- Needed: a carrier for the ring coil of an axial magnetic bearing. It insulates the copper from the iron cup round it.
- Volume: 800 a year, two per pump.
- Cup: a ring groove from radius 22 to 29 mm, 12.5 mm deep from the pole face. The wound bobbin goes in through the open side and is glued in place.
- A steel disc spins 0.4 mm in front of the pole face and can come 0.2 mm closer. Of the pump's two cups, the upper one opens downward, over the disc.
- The coil's two leads leave outward, through a slot 6 mm wide in the groove's outer wall.
- The coil carries up to 1.8 A. The more copper fits, the cooler it runs.
- Temperature: from 20 up to 110 °C. The iron grows by 12e-6 per kelvin.
- Nitrogen at a few mbar surrounds it, and it must not give off vapours.

The groove gives 7 × 12.5 mm, and the bobbin should leave nearly all of it to copper. PEEK insulates well in thin walls, stands 110 °C and gives off little in vacuum. At 800 a year it is turned, which also spares the draft and the split mould that a channel open to the outside would need.

- **Walls:** 0.75 mm at the inside and 0.8 mm for each cheek. The channel is 10.4 mm high and 5.9 mm deep. The coil stops 0.1 mm below the cheeks' rims.
- **Inside fit:** radius 22.05 mm, so the groove's inner wall centres it with 0.05 mm of play.
- **Outside:** radius 28.7 mm, 0.3 mm short of the iron. Warmed by 90 K, PEEK outgrows the iron by about 28.7 × 38e-6 × 90 = 0.1 mm, so it doesn't jam.
- **Height:** 12 mm. Seated on the groove's floor and glued there, it stays 0.5 mm behind the pole face, clear of the disc. In the upper cup only the glue keeps it from dropping onto the disc, so the glue must stand 110 °C and give off little in vacuum, and the PEEK is roughened and cleaned first.
- **Leads:** the channel is open all round, so they leave at the slot without a notch.

The part in OpenSCAD (millimetres):

```openscad
// Axial bobbin.

$fn = 192;

slip = 0.05;
bobbin_wall = 0.8;
cheek_rim = 0.1;
coil_groove = [22, 29, 12.5];
axial_bobbin_h = 12;
axial_coil_r = coil_groove[1] - 0.4;

module ring(inner, outer, height, z = 0) {
    rotate_extrude()
        translate([inner, z])
            square([outer - inner, height]);
}

module axial_coil(over = 0) {
    ring(coil_groove[0] + bobbin_wall, axial_coil_r + over,
         axial_bobbin_h - 2 * bobbin_wall, bobbin_wall);
}

module bobbin() {
    difference() {
        ring(coil_groove[0] + slip, axial_coil_r + cheek_rim, axial_bobbin_h);
        axial_coil(over = 1);
    }
}

bobbin();
```
